Around the load deck of an indoor robot vehicle the gap between deck plate and body sides must be covered by an edge that is kind to hands and sleeves, 200 a year. Measured from the deck's centre and its top surface, the plate has a raised field 450 × 750 mm with 10 mm corners, and round it a ledge 15 mm wide and 2.7 mm lower, with M4 threads at x ±232.5 for y −280, 0 and 280, and at x ±130 for y ±382.5. The body sides below measure 550 × 850 mm over their faces, with 30 mm corners, and end 34 mm under the deck's surface; the cover should look continuous with them, lie flush with the field and bear a leaning hand, but no cargo.

One large, light frame with a soft edge suits vacuum forming. At 200 a year a single forming tool is affordable, where an injection mould of this size is not. I use 3 mm black ABS, which draws down to about 2.7 mm, the depth of the ledge, so its top comes flush.

The outside follows the body at 550 × 850 mm, with 2° of draft so that it leaves the tool. It is 33 mm deep and stops 1 mm above the body sides.

The upper edge is rounded to 26 mm. That stays below the plan corner's radius, so the rounding runs round the corners unbroken, and it leaves about 8 mm of upright skirt.

The router then cuts the 452 × 752 mm opening, 1 mm clear of the field all round. This leaves 14 mm lying on the ledge. Ten 5 mm holes give the M4 screws some play for the plastic's greater expansion.

The part in build123d (millimetres):

```python
"""Deck rim."""

import math
from build123d import *

def corners(x, y):
    return [(i * x, j * y) for i in (-1, 1) for j in (-1, 1)]


WIDTH = 550
CORNER = 30
LENGTH = 850
BAND_Z = 381
DECK_Z = 415
SEAM = 1
DECK_W = 480
DECK_L = 780
REBATE = 15
RIM_WALL = 2.7
RIM_ROUND = 26
DECK_R = 25
RIM_SCREWS = [(i * (DECK_W - REBATE) / 2, y) for i in (-1, 1) for y in (-280, 0, 280)] + corners(130, (DECK_L - REBATE) / 2)
ADD, CUT = Mode.ADD, Mode.SUBTRACT
UP = (Align.CENTER, Align.CENTER, Align.MIN)


def disc(d, z0, z1, mode=ADD):
    with Locations((0, 0, min(z0, z1))):
        Cylinder(d / 2, abs(z1 - z0), align=UP, mode=mode)


def holes(places, d, z0, z1):
    with Locations(*places):
        disc(d, z0, z1, CUT)


def rim_body(wall=0, depth=DECK_Z - BAND_Z - SEAM):
    """The deck's rounded rim as a solid, its top on z = 0; less its wall, it is the forming tool."""
    with BuildPart() as body:
        for z in (-depth, -wall):
            inset = wall + (z + DECK_Z - BAND_Z) * math.tan(math.radians(2))
            with BuildSketch(Plane.XY.offset(z)):
                RectangleRounded(WIDTH - 2 * inset, LENGTH - 2 * inset, CORNER - inset)
        loft(ruled=True)
        fillet(body.edges().group_by(Axis.Z)[-1], RIM_ROUND - wall)
    return body.part


outer, inner = rim_body(), rim_body(RIM_WALL)
with BuildPart() as piece:
    add(outer)
    add(inner, mode=CUT)
    with BuildSketch():
        RectangleRounded(DECK_W - 2 * REBATE + 2, DECK_L - 2 * REBATE + 2, DECK_R - REBATE + 1)
    extrude(amount=-RIM_WALL, mode=CUT)
    holes(RIM_SCREWS, 5, -RIM_WALL, 0)

result = piece.part
```
